- Bearing for the cable pulley of a prosthetic hand, on a fixed axle. It also carries the spacer on which the closing spring sits.
- Heights count from the chassis face.
- Axle: hardened, ground to 5.94 mm; the underside of its head is at 21.0.
- Pulley: aluminium, 4.5 mm thick, from 0.7 to 5.2, with an 8.50 mm bore. It must not touch the chassis.
- Drive link: folds round the bush between 5.7 and 7.7; keep within 9.5 mm across there.
- Spring spacer: bore 7.5 mm, must rest at 7.8 and reach to 20.9; it turns with the pulley.
- Loads: up to 250 N from the cable at 2.95, and up to 330 N from the spring's hook 6.7 mm above that.
- Motion: 85° each way, several hundred times a day, greased once.
- 500 a year.

Cable and spring pull in different planes, so the pulley wants to tip: 330 × 6.7 = 2200 N·mm. In a bush only as long as pulley and flange, 5.1 mm, that gives an edge pressure of 6 × 2200 / (5.1² × 6) = 85 MPa, on top of up to (250 + 330) / (5.1 × 6) = 19 MPa from the two pulls themselves. A bush of 20.8 mm has its middle at 10.5, where the moment is again 250 × 7.55 + 330 × 0.9 = 2200 N·mm. There tipping and direct pull give 5 MPa each, so 10 MPa at the edge. So the bush fills the space up to the axle's head, with 0.1 mm free at each end.

It is turned and reamed from phosphor bronze, which runs well on hardened steel with one greasing.

- An 11 mm flange, 0.6 mm thick, holds the pulley off the chassis and rubs there in its place.
- The 8.54 mm body is pressed into the pulley and runs on to 7.8. Its end is the shoulder that the spacer rests on, clear of the link.
- Above that, a 7.4 mm sleeve fits the spacer and leaves a 0.7 mm wall.

The model, in build123d:

```python
"""Pulley bush. Z = 0 is where its flange meets the pulley, 0.7 mm above the chassis face; the layers below count from the chassis face."""

from build123d import *

PRESS_BUSH = 0.04
END_PLAY, LINK_PLAY, FINGER_PLAY = 0.1, 0.15, 0.25  # a side: of turned pieces, of a link, and of the finger pair with its two sheets
EDGE = 0.3  # lead-in chamfers
GAP = 26
STRIP_T = 1.9
DIGIT_T = 4.76
FLANGE = 0.6
HUB_LAYER, MIDDLE_LAYER = END_PLAY + FLANGE, FINGER_PLAY + FLANGE
INDEX_LAYER = GAP - MIDDLE_LAYER - DIGIT_T
COUPLING_LAYER = INDEX_LAYER - LINK_PLAY - STRIP_T
DRIVE_LAYER = GAP - COUPLING_LAYER - STRIP_T
DRUM_LAYER = DRIVE_LAYER + STRIP_T + LINK_PLAY
PULLEY_BUSH_D, PULLEY_FLANGE_D, PULLEY_SLEEVE_D = 8.5, 11, 7.4
AXLE_D = 6
AXLE_HEAD = 1.2
ANCHOR_SEAT = 3.7
ANCHOR_LAYER = GAP - END_PLAY - ANCHOR_SEAT
HEAD_LAYER = ANCHOR_LAYER - AXLE_HEAD  # the axle's head keeps bush and spacer down, and the cover keeps the axle


def stepped(start, *steps):
    """Half the section of a round piece, from start along Z through steps of (diameter, length); both ends are chamfered."""
    points, z = [], start
    for diameter, length in steps:
        points += [(diameter / 2, z), (diameter / 2, z + length)]
        z += length
    first, last = points[0][0], points[-1][0]
    return [(0, start), (first - EDGE, start), (first, start + EDGE), *points[1:-1], (last, z - EDGE), (last - EDGE, z), (0, z)]


PULLEY_BUSH_SECTION = stepped(-FLANGE, (PULLEY_FLANGE_D, FLANGE), (PULLEY_BUSH_D + PRESS_BUSH, DRUM_LAYER - HUB_LAYER), (PULLEY_SLEEVE_D, HEAD_LAYER - END_PLAY - DRUM_LAYER))
section = PULLEY_BUSH_SECTION
bore = AXLE_D

with BuildPart() as piece:
    with BuildSketch(Plane.XZ):
        Polygon(*section, align=None)
    revolve(axis=Axis.Z)
    if bore:
        Hole(bore / 2)

result = piece.part
```
